Inside a wafer pod, a moving bar steadies the wafers' edges; this frame carries the two links on which it swings. From the pod's centre and the port's plate, the links turn about axes at y = 121.5 mm, at 70 and 190 mm height. Their journals are 3 mm thick, centred at x = ±70 mm and 8 mm long. The bar pushes the links back toward the wall with up to 12 N. Its top, at 206 mm in use, must be stopped after a further rise of 2.5 mm. The bar is 4 mm thick and moves at x = 0; its back lies at y = 106 mm when stopped and swings to 117.4 mm when the pod is open. The pod's back wall lies at y = 129.7 mm near the bottom and 127.6 mm at 237 mm height. The wafers reach y = 100 mm. Two threaded M5 bosses end at 237 mm, at (±79, 113) mm. Links must go in without tools, and no metal is allowed. 10,000 a year.

Two uprights joined by two ties do the job, moulded as one piece in PC. Each upright is a channel 16 mm wide with 2.5 mm walls. Its back follows the dome wall's slope and bears on it, so the bar's push goes into the wall and hardly bends the frame.

The bearings are snap seats 3.3 mm wide, with a 2.2 mm mouth for the 3 mm journals. A link goes in from behind and snaps upward. The working push meets the solid side of the seat; the 1.4 mm jaw on the other side only keeps the journal in.

The ties are 12 mm high and lie at the back, clear of the moving bar. A tongue on the upper one reaches forward at 208.5 mm and stops the bar. The frame's front stays at y = 102 mm or behind. Open slots at the top take the two screws. Channels and bearings open sideways, so two slides form them.

The part in CadQuery (millimetres):

```python
"""Retainer frame. Lying on its back: x, y, z here are the pod's x, z, -y. Two ties join the uprights; a tongue on the upper one stops the bar."""

from math import cos, radians, sqrt, tan
import cadquery as cq

RIB_DRAFT = 0.5
PLAY = 0.3  # of moulded running fits
LONGER = 9.4
WALL = 3.2
DOME_DRAFT = 0.6
DOME = 128.4
SHOULDER = 20
PAD = 237  # inner end of the roof's bosses
HANGER = (79, 113)
UPRIGHT_X, UPRIGHT_W, UPRIGHT_FRONT, FRAME_Z, FRAME_T, TIE_W = 70, 16, 104, 42, 2.5, 12
PIVOT_Y = 121.5
PIVOT_ZS = (70, 190)
LINK_L = 19
ROD_D = 3
LINK_SHUT = 70
LINK_MOST = 78
ROD_DROP = LINK_L * cos(radians(LINK_SHUT))
BAR_TOP = 206
JAW_T, JAW_L, BARB, MOUTH_L, GATEWAY = 1.4, 10, 0.8, 4, 4  # the snap forks of bar and frame
BAR_BACK = (ROD_D + PLAY) / 2 + JAW_T  # from a journal's axis to the jaw's outer side
HANGER_SCREW = (5, 16, 9.5, 3.7, 0.6, 3.8)


def block(length, width, wide, narrow, angle=RIB_DRAFT):
    """A block with its full size at height wide, drawn in by the draft toward height narrow."""
    return cq.Workplane("XY", origin=(0, 0, wide)).rect(length, width).extrude(narrow - wide, taper=angle)


def back_wall(z):
    """y of the inside of the dome's back wall."""
    return DOME + LONGER / 2 - WALL - (z - SHOULDER) * tan(radians(DOME_DRAFT))


def bearing():
    """The cut that leaves a snap seat for a rod, open toward -y, with a gateway toward +x.
    The load goes into the seat's solid back and its lip on +x; the jaw on -x only keeps the rod in."""
    seat, lip, beyond = (ROD_D + PLAY) / 2, (ROD_D - BARB) / 2, -MOUTH_L - GATEWAY
    slit = seat - JAW_T  # a slit frees the jaw
    slit_top = JAW_L - JAW_T / 2
    outline = (
        cq.Workplane("XY")
        .moveTo(UPRIGHT_W, beyond)
        .lineTo(UPRIGHT_W, -MOUTH_L)
        .lineTo(seat, -MOUTH_L)
        .lineTo(lip, -seat - 0.5)
        .lineTo(lip, -sqrt(seat**2 - lip**2))
        .threePointArc((seat, 0), (-slit, sqrt(seat**2 - slit**2)))
        .lineTo(-slit, slit_top)
        .threePointArc((-seat + JAW_T / 2, JAW_L), (-seat, slit_top))
        .lineTo(-seat, -seat)
        .lineTo(-lip, -seat)
        .lineTo(-lip, -seat - 0.5)
        .lineTo(-seat - 0.4, -MOUTH_L)
        .lineTo(-BAR_BACK, -MOUTH_L)
        .lineTo(-BAR_BACK, slit_top)
        .threePointArc((-BAR_BACK - JAW_T / 2, JAW_L), (-BAR_BACK - JAW_T, slit_top))
        .lineTo(-BAR_BACK - JAW_T, beyond)
        .close()
        .val()
    )
    # sharp corners all the way up the draft
    wider = outline.offset2D(UPRIGHT_W * tan(radians(RIB_DRAFT)), "intersection")[0]
    wider = wider.translate(cq.Vector(0, 0, UPRIGHT_W))
    return cq.Workplane(obj=cq.Solid.makeLoft([outline, wider], True))


def upright():
    """The frame's right side, a channel that lies on its web: x, y, z here are the pod's y, z, x. Its back bears on the dome's wall."""
    ear = PAD - FRAME_T
    side = (
        cq.Workplane("XY")
        .polyline([(UPRIGHT_FRONT, FRAME_Z), (back_wall(FRAME_Z), FRAME_Z), (back_wall(PAD), PAD), (UPRIGHT_FRONT, PAD)])
        .close()
        .extrude(UPRIGHT_W, taper=RIB_DRAFT)
    )
    channel = (
        cq.Workplane("XY", origin=(0, 0, UPRIGHT_W))
        .polyline([(UPRIGHT_FRONT + FRAME_T, 0), (back_wall(0) - FRAME_T, 0), (back_wall(ear) - FRAME_T, ear), (UPRIGHT_FRONT + FRAME_T, ear)])
        .close()
        .extrude(FRAME_T - UPRIGHT_W, taper=RIB_DRAFT)
    )
    # open slot for the screw
    radius = HANGER_SCREW[0] / 2 + PLAY
    slot = (
        cq.Workplane("XZ", origin=(HANGER[1], PAD, HANGER[0] - UPRIGHT_X))
        .moveTo(-radius, 0)
        .threePointArc((0, -radius), (radius, 0))
        .lineTo(radius + 0.5, UPRIGHT_W)
        .lineTo(-radius - 0.5, UPRIGHT_W)
        .close()
        .extrude(2 * FRAME_T)
    )
    side = side.cut(channel).cut(slot)
    for z in PIVOT_ZS:  # a link goes in from behind and snaps upward
        side = side.cut(bearing().translate((PIVOT_Y, z, 0)))
    return side


def frame_opening():
    """The room between the frame's uprights."""
    return block(2 * UPRIGHT_X + 0.5, 4 * PAD, 2 - UPRIGHT_FRONT, -back_wall(0))


stop = BAR_TOP + ROD_DROP - LINK_L * cos(radians(LINK_MOST))
right = upright().rotate((0, 0, 0), (0, 1, 0), 90).translate((UPRIGHT_X, 0, 0))
frame = right.union(right.mirror("YZ")).cut(frame_opening())
face = FRAME_T - back_wall(PAD)
for z in (FRAME_Z, stop):
    tie = block(2 * UPRIGHT_X + FRAME_T, TIE_W, face - FRAME_T, face)
    frame = frame.union(tie.translate((0, z + TIE_W / 2, 0)))
tongue = block(TIE_W, FRAME_T, face, 2 - UPRIGHT_FRONT)
frame = frame.union(tongue.translate((0, stop + FRAME_T / 2 + 0.05, 0)))

result = frame
```
